- Anchors a hydraulic counterbalance cylinder to a robot's column and lets it swing by about 27°.
- Datum: pivot axis, at the cylinder's middle plane; x along the cylinder, mm.
- Pivot: a sealed roller bearing, 75 outside and 40 wide, centred on the middle plane; its outer ring turns with this part and must not creep.
- Cylinder: its steel end disc, 80 across, is welded on at x 72.
- Beside it: the column's face 33 from the middle plane on one side, a retaining cap 25 from it on the other.
- Pull: 25 kN at rest, rising at every stroke of the arm, to 43 kN at most; 58 kN when the burst disc opens at 400 bar. No push.
- Painted, in coolant spray.
- 1,000 a year.

The eye is flat, so I flame-cut it from S355 plate and mill it. S355 welds well to the cylinder's steel, and a forging die would not pay for so simple a shape.

It is 46 mm thick: 3 mm more than the bearing on each side, and still 2 mm clear of the cap. The ring is 132 mm outside and leaves 28.5 mm round the bearing. At 58 kN its two sides see 58,000 / (2 × 28.5 × 46) = 22 MPa. That is low on purpose, because a ring that stretches would loosen the bearing. The seat is bored to 74.96 mm for a press fit, with a lead-in on one side.

A shank 64 mm wide runs to the end disc and stays within its 80 mm, so the weld has a ledge on all four sides, though only 0.6 mm at the corners. It sees 20 MPa at 58 kN. R12 blends join shank and ring.

The weld sees more, and it is loaded at every stroke. A square end would leave room for a fillet weld only, and one with a 5 mm throat finds its full ledge along just 140 mm. It would see 58,000 / (140 × 5) = 83 MPa, and between 25 and 43 kN it would swing by 18,000 / 700 = 26 MPa, too much for a fillet's root over millions of strokes. So all four edges of that end have a bevel of 10 mm at 45°, which is filled with weld. Then 64 × 46 − 44 × 26 = 1,800 mm² carry the pull, at 32 MPa and a swing of 10 MPa. Welding could also pull the seat out of round, so I have it bored 1 mm smaller at first, and to 74.96 mm only after welding. The program shows that final size.

The part in CadQuery (millimetres):

```python
"""Rear eye. Z is the pivot axis; z 0 is the face toward the column, so the cylinder's middle plane lies at z 23."""

import cadquery as cq

LEAD_IN = 0.5  # chamfer on seats, spigots and shaft ends
PRESS = 0.02

d, width, shank, reach = 132, 46, 64, 72
bearing = (45, 75, 40)
bevel = 10  # at 45 degrees, filled with weld


def weld_bevels():
    """The wedges that bevel the four edges of the shank's end. At the sides they run a little into the blends, where a chamfer could fail."""
    wedges = []
    for plane, across, along in (
        (cq.Workplane("XY", origin=(0, 0, -1)), shank, width),
        (cq.Workplane("XZ", origin=(0, shank / 2 + 1, width / 2)), width, shank),
    ):
        edge = across / 2 + 1
        for side in (1, -1):
            corners = [(reach - bevel - 1, side * edge), (reach + 1, side * edge), (reach + 1, side * (edge - bevel - 2))]
            wedges.append(plane.polyline(corners).close().extrude(along + 2))
    return wedges


part = (
    cq.Workplane("XY")
    .circle(d / 2)
    .extrude(width)
    .union(cq.Workplane("XY").box(reach, shank, width, centered=(False, True, False)))
    .edges("|Z and (not >X)")
    .fillet(12)
)

for wedge in weld_bevels():
    part = part.cut(wedge)

# The seat is bored 1 mm smaller at first, and to this size once the eye is welded to the cylinder
seat = bearing[1] - 2 * PRESS
result = part.faces(">Z").workplane(origin=(0, 0, 0)).cskHole(seat, seat + 2 * LEAD_IN, 90)
```
